A drive tray slides into a metal bay and must touch it above, below and on the right of its front, to earth it and to keep radio noise in. This part makes that contact. Datum: middle of the tray's face; x right, y rearward, z up, mm.
- It lies on a steel cross bar, rear face at y 14.5. The bar has air holes 4 x 3 at x -23.1 and every 4.6 (six), z 0 and ±3.6; peg holes 3.25 at x -29, z ±3.6, and 2.25 at x 22.2, z ±4.2; dowels of 1.2 at x 29.5, z 1.5 and -4.
- The front block reaches z ±7.2.
- Bay floor and roof: z ±8.5. Right wall: x 38.7, at times 38.1, level with the rail's face.
- On the right, space is free right of x 36 behind the block (y 14.6 to 17) and right of x 36.9 beside it (from y 3.4), for z 1.7 to 5.2 above and below centre.
- The bay's edge wipes over it both ways, 100 times.

500,000 a year.

Contact on three sides means many soft springs, so this is a stamping of 301 spring steel, 0.08 thick, with the upper and lower fingers along the strip's grain.

A flat panel repeats the bar's holes. From its upper and lower edges grow 14 fingers each: twelve 3.5 wide at a pitch of 5.15, and one 2.8 wide at either end. Their crests stand at z 9.1, so the bay presses them about 0.6. Both sides of the crest slope gently, about 20° for going in and 11° for coming out, and the tips turn inward so that no edge can catch.

Two fingers, 3 wide, reach out on the right. Their roots stay under the rail's face, so the bay's edge meets only a ramp of 23°. Crests at x 39.6 are pressed 0.9 normally. I estimate 450 MPa above and below and 590 at the side, but about 1000 there when the rail rides on the wall; wear and set over 100 swaps must be tested.

The model, in CadQuery:

```python
"""Shield."""

import math

import cadquery as cq

SHEET, BACK = 0.5, 14
VENT_X, VENT_Z, VENT_SIZE = [-23.1 + 4.6 * i for i in range(6)], (-3.6, 0, 3.6), (4, 3)
PEGS = {3: [(-29, -3.6), (-29, 3.6)], 2: [(22.2, -4.2), (22.2, 4.2)]}  # places by the pegs' diameter; the holes are wider by PEG_PLAY
PEG_PLAY = 0.25
DOWEL_HOLE = 1.3
FOOT_DOWELS = [(29.5, 1.5), (29.5, -4)]
FOIL, FOIL_R = 0.08, 0.6
PANEL_Y, PANEL_H = BACK + SHEET + FOIL / 2, 6.8
ROW_X, PITCH, FINGER_W, END_W, END_X = 1.75, 5.15, 3.5, 2.8, 32.15
FINGERS = [ROW_X + (i - 5.5) * PITCH for i in range(12)]
END_FINGERS = [ROW_X - END_X, ROW_X + END_X]
PANEL_X = (END_FINGERS[0] - END_W / 2, END_FINGERS[1] + END_W / 2)
FINGER, FINGER_R = [(PANEL_Y, PANEL_H), (PANEL_Y, 7.7), (10.4, 9.2), (4.3, 8), (3.6, 7.6)], [FOIL_R, 3, FOIL_R]
RIB_L, RIB_W, RIB_H, RIB_AT = 4.4, 0.6, 0.09, 3.5
SIDE_FINGER = [(PANEL_X[1], PANEL_Y), (36.1, PANEL_Y), (36.1, 16.6), (37.5, 16.6), (39.6, 11.7), (37.15, 4.8)]  # its root lies under the rail's face, so the cage's edge meets only the ramp
SIDE_Z, SIDE_W, SIDE_R = 3.6, 3, [FOIL_R] * 3 + [1.5 * FOIL_R]


def bent(plane, points, thick, radii):
    """Section of sheet along its middle line, drawn on a workplane, with the given inside radii."""
    points = [cq.Vector(*p) for p in points]
    legs = [(b - a).normalized() for a, b in zip(points, points[1:])]

    # points of the middle line with its direction there; three to each bend
    line = [(points[0], legs[0])]
    for p, u, v, r in zip(points[1:-1], legs, legs[1:], radii):
        r += thick / 2
        half = u.getAngle(v) / 2
        middle = p + (v - u).normalized() * (r / math.cos(half) - r)
        line += [
            (p - u * (r * math.tan(half)), u),
            (middle, (u + v).normalized()),
            (p + v * (r * math.tan(half)), v),
        ]
    line.append((points[-1], legs[-1]))

    left, right = (
        [(p.x - s * d.y * thick / 2, p.y + s * d.x * thick / 2) for p, d in line]
        for s in (1, -1)
    )
    section = plane.moveTo(*right[0])
    for side in (left, right[::-1]):
        section = section.lineTo(*side[0])
        for i in range(1, len(side) - 1, 3):
            section = section.lineTo(*side[i]).threePointArc(side[i + 1], side[i + 2])
        section = section.lineTo(*side[-1])
    return section.close()


def across(y):
    """The plane at depth y, seen from the front."""
    return cq.Workplane("XZ", origin=(0, y, 0))


def finger(width, ribbed):
    leaf = bent(cq.Workplane("YZ"), FINGER, FOIL, FINGER_R).extrude(width / 2, both=True)
    if ribbed:
        crest, knee = cq.Vector(0, *FINGER[2]), cq.Vector(0, *FINGER[3])
        slope = cq.Plane(
            origin=crest + (knee - crest).normalized() * RIB_AT,
            xDir=crest - knee,
            normal=(crest - knee).cross(cq.Vector(-1, 0, 0)),
        )
        rib, groove = (
            cq.Workplane(slope)
            .workplane(offset=side * FOIL / 2)
            .slot2D(RIB_L + 2 * RIB_H, RIB_W + 2 * RIB_H)
            .extrude(RIB_H, taper=45)
            for side in (1, -1)
        )
        leaf = leaf.union(rib).cut(groove)
    return leaf


def panel_holes():
    """Vents and peg holes, alike in the shield and the cross bar."""
    holes = (
        across(PANEL_Y)
        .pushPoints([(x, z) for x in VENT_X for z in VENT_Z])
        .rect(*VENT_SIZE)
        .extrude(FOIL, both=True)
        .edges("|Y")
        .fillet(0.4)
    )
    for d, places in PEGS.items():
        holes = holes.union(
            across(PANEL_Y).pushPoints(places).circle((d + PEG_PLAY) / 2).extrude(FOIL, both=True)
        )
    return holes


shield = (
    across(PANEL_Y)
    .center(ROW_X, 0)
    .rect(PANEL_X[1] - PANEL_X[0], 2 * PANEL_H)
    .extrude(FOIL / 2, both=True)
    .cut(panel_holes())
    .cut(across(PANEL_Y).pushPoints(FOOT_DOWELS).circle(DOWEL_HOLE / 2).extrude(FOIL, both=True))
)
for row, leaf in ((FINGERS, finger(FINGER_W, True)), (END_FINGERS, finger(END_W, False))):
    opposite = leaf.mirror("XY")
    for x in row:
        shield = shield.union(leaf.translate((x, 0, 0))).union(opposite.translate((x, 0, 0)))
for z in (SIDE_Z, -SIDE_Z):
    shield = shield.union(
        bent(cq.Workplane("XY", origin=(0, 0, z)), SIDE_FINGER, FOIL, SIDE_R).extrude(SIDE_W / 2, both=True)
    )

result = shield
```
